In a ball-screw strut, a 63.94 mm bronze piston 28 long slides 108 mm inside this tube, between 2 mm stops. The housing's ledge is the datum: bore 84 below it, a 104 mm rim above it, and eight M5 screws at radius 46.5 that clamp the tube down through a ring with a 74 mm bore, whose spigot would end 5.9 above the ledge if the ring lay on the housing. At 13 below the datum a thrust-bearing carrier is hung on by four M5 screws at radius 37, reaching 8 in, with a 3 mm pilot in the bore. It pulls down or pushes up with 7.4 kN. The far end takes a ring with a 9 mm pilot and 10 mm of M66 × 1 thread. A key 7.94 wide, reaching radius 34.7, must stop the piston from turning under 6.5 N m. A sensor strip, 140 × 7 × 0.8, lies along the bore opposite the key, clear of the piston. One of the eight screws is in line with the strip; the carrier's four stand 45° off the line through strip and key. 120 a year.

Length follows from what is stacked inside: pilot 3, stop 2, stroke 108, piston 28, stop 2 and mouth ring 19, which makes 162 mm.

The bore is 64 mm, a 0.06 mm running fit for the piston. The outside is 73.94 mm, to pass the clamping ring.

Below the ledge the tube thickens to an 83 mm sleeve, which gives the four M5 threads metal at radius 37. A 6 mm flange, 0.1 thicker than the gap under the ring's spigot and so clamped on the ledge, takes the load both ways, so the long thin part only guides, holds the key's 6.5 N m and, if the piston runs onto the outer stop, takes that push from the mouth thread. Its least section is about 840 mm², so even 13 kN there makes less than 16 MPa.

Two keyways, 8 mm wide and out to radius 35, lie opposite each other: one for the key, one for the sensor strip. About 1.7 mm of wall stays behind their corners. They run right through, so a broach can cut them.

I turn it from 6061-T6, with bore, flange and mouth thread in one chucking, so that the rod's two guides line up.

The model, in CadQuery:

```python
"""Guide tube. Its lower end, where the carrier is hung on, is at z = 0; the housing's ledge is at z = 13. The keyways lie along x."""

import math
import cadquery as cq

M5_D, M5_PITCH, M5_CORE, M5_CLEAR = 5, 0.8, 4.2, 5.5  # ISO 261 thread, tap drill, ISO 273 clearance hole
RUN_OUT = 3  # pitches of drilled hole under a blind thread
POINT_ANGLE = 140
EDGE = 0.5  # lead-in chamfer
SMALL_EDGE = 0.3
RUN = 0.06  # off a sliding shaft
SLIP = 0.2  # off a large pilot
RIM_BORE = 104
SHOULDER_SCREWS = 8
SHOULDER_SCREW_R = 46.5
TUBE_D, TUBE_BORE, TUBE_L = 74, 64, 162
SLEEVE_D, SLEEVE_L, TUBE_FLANGE_T = 83, 13, 6
KEYWAY_W, KEYWAY_TO = 8, 35  # one for the guide key, one for the switch strip
MOUTH_TAP_D, MOUTH_TAP_CORE, MOUTH_TAP_DEPTH = 66, 65, 11.5
CARRIER_SCREW_R, CARRIER_TAP_DEPTH = 37, 10
DIAGONALS = (45, 135, 225, 315)


def polar(r, angle):
    return r * math.cos(math.radians(angle)), r * math.sin(math.radians(angle))


def circle_of(r, angles):
    return [polar(r, a) for a in angles]


def point_length(d):
    return d / 2 / math.tan(math.radians(POINT_ANGLE / 2))


def turned(outline):
    """The solid of a closed (radius, z) outline, turned about z."""
    return cq.Workplane("XZ").polyline(outline).close().revolve(360, (0, 0), (0, 1))


def tapped(d, pitch, core, depth):
    """A blind thread with its drilled run-out, going up from z = 0."""
    drill_depth = depth + RUN_OUT * pitch
    return turned([
        (0, 0),
        ((d + pitch) / 2, 0),
        (d / 2, pitch / 2),
        (d / 2, depth),
        (core / 2, depth),
        (core / 2, drill_depth),
        (0, drill_depth + point_length(core)),
    ])


sleeve = cq.Workplane("XY").circle(SLEEVE_D / 2).extrude(SLEEVE_L).faces("<Z").edges().chamfer(EDGE)
flange = (
    cq.Workplane("XY", origin=(0, 0, SLEEVE_L))
    .circle((RIM_BORE - SLIP) / 2)
    .extrude(TUBE_FLANGE_T)
    .edges("%CIRCLE")
    .chamfer(EDGE)
)
barrel = cq.Workplane("XY").circle((TUBE_D - RUN) / 2).extrude(TUBE_L).faces(">Z").edges().chamfer(SMALL_EDGE)

bore = turned([
    (0, 0),
    (TUBE_BORE / 2 + EDGE, 0),
    (TUBE_BORE / 2, EDGE),
    (TUBE_BORE / 2, TUBE_L - MOUTH_TAP_DEPTH - 3),
    (MOUTH_TAP_CORE / 2, TUBE_L - MOUTH_TAP_DEPTH - 2),
    (MOUTH_TAP_CORE / 2, TUBE_L - MOUTH_TAP_DEPTH),
    (MOUTH_TAP_D / 2, TUBE_L - MOUTH_TAP_DEPTH),
    (MOUTH_TAP_D / 2, TUBE_L),
    (0, TUBE_L),
])
keyways = cq.Workplane("XY").box(2 * KEYWAY_TO, KEYWAY_W, TUBE_L, centered=(True, True, False))
shoulder_holes = (
    cq.Workplane("XY", origin=(0, 0, SLEEVE_L))
    .polarArray(SHOULDER_SCREW_R, 0, 360, SHOULDER_SCREWS)
    .circle(M5_CLEAR / 2)
    .extrude(TUBE_FLANGE_T)
)
carrier_holes = (
    cq.Workplane("XY")
    .pushPoints(circle_of(CARRIER_SCREW_R, DIAGONALS))
    .eachpoint(tapped(M5_D, M5_PITCH, M5_CORE, CARRIER_TAP_DEPTH).val())
)

tube = (
    sleeve.union(flange)
    .union(barrel)
    .cut(bore)
    .cut(keyways)
    .cut(shoulder_holes)
    .cut(carrier_holes)
)

result = tube
```
